An incubator's outer door, 764 mm high, is sealed and held shut by a magnetic gasket. Design its upright lengths; similar lengths along the top and bottom meet them at 45° and are bonded on.

Widths are inward from the door's side face, depths from the door's back.

- The door's side skin is 1.2 mm thick. An open groove follows to 6.2 mm width, at least 4.2 mm deep, but only 3 mm over the hinge blocks at both ends of the hinge side. Then comes the 1.2 mm flange of the door's liner, flat to about 26 mm.
- Domed screw heads on this flange, 5.5 mm wide and 2.4 mm high, sit at 17.5 mm width.
- The steel cabinet face is 10 mm from the door's back.
- A magnet strip of 10 x 3 mm goes inside.

The gasket must pull out by hand to reach the screws. The door should open with 50 N at most. Nearby panels reach about 120 °C in sterilising nights, and the seal is wiped with 70% ethanol. 1,600 lengths a year.

The section is the same all along, so it is extruded, then sawn at 45°. EPDM takes the heat and the ethanol; soft PVC, common in magnetic door seals, would soften at 120 °C.

- **Dart:** two prongs, 2.9 mm deep, fill the 5 mm groove. A 1.3 mm barb catches under the liner's flange. The split lets the prongs give, so the gasket pushes in and pulls out by hand.
- **Foot:** 22 mm wide, it covers most of the flange and the skin's edge. A groove underneath, 6 mm wide and 2.6 mm high, makes room for the screw heads.
- **Bellows:** a flat hollow below the magnet lets the face move and follow an uneven cabinet. Uncompressed, the face stands 10.3 mm high in the 10 mm gap.
- **Magnet pocket:** 10 x 3 mm, with only 1 mm of rubber in front, since a thicker cover would weaken the hold.
- **Fin:** on the inner side it stands 1.1 mm above the face, and bends against the cabinet as a second seal.

The length is 764 mm at the outside, the door's full height.

CAD program (OpenSCAD, mm):

```openscad
// Long gasket. The door's side face is at x = 13 and its back at y = 0; x points outward, y to the cabinet.

$fn = 96;

THIN = 1.2;
SEAL_Z = 369;
SEAL = [[9, 1.5], [6.5, 3.3], [9, 4.3], [9, 5], [6, 6.3]];  // half of the gasket's bellows
SEAL_FACE = [[6, 10.3], [-5, 10.3], [-8, 11.4], [-8.3, 10.9], [-6, 9.8]];  // with a fin on the inner side
SEAL_FOOT = [
    [-9, 0], [-7.5, 0], [-7.5, 1.3], [-6.3, 2.6], [-2.7, 2.6], [-1.5, 1.3], [-1.5, 0],  // room for the screws' heads, then the split dart
    [6.9, 0], [6.9, -THIN - 0.1], [5.6, -THIN - 0.1], [7.1, -2.9], [8.1, -2.9], [8.1, 0],
    [10.6, 0], [10.6, -2.9], [11.4, -2.9], [11.8, -2], [11.8, 0], [13, 0], [13, 1]
];

// half an outline, the face, the half mirrored in x, the foot
function section(half, face = [], foot = []) = concat(
    half,
    face,
    [for (i = [len(half) - 1 : -1 : 0]) [-half[i][0], half[i][1]]],
    foot
);

SEAL_SECTION = section(SEAL, SEAL_FACE, SEAL_FOOT);
BELLOWS = section([[3.3, 3.3], [8, 4.7], [5.4, 5.7]]);
MAGNET_SECTION = section([[5, 6.3], [5, 9.3]]);

module prism(points, z0, z1) {
    translate([0, 0, z0])
        linear_extrude(height = z1 - z0)
            polygon(points);
}

// extrudes a section along z and cuts both ends at 45 degrees
module mitre(half) {
    intersection() {
        linear_extrude(height = 2 * (half + 14), center = true)
            children();
        rotate([90, 0, 0])
            prism([[14, -half - 14], [14, half + 14], [-10, half - 10], [-10, 10 - half]], -12, 5);
    }
}

mitre(SEAL_Z)
    difference() {
        polygon(SEAL_SECTION);
        polygon(BELLOWS);
        polygon(MAGNET_SECTION);
    }
```
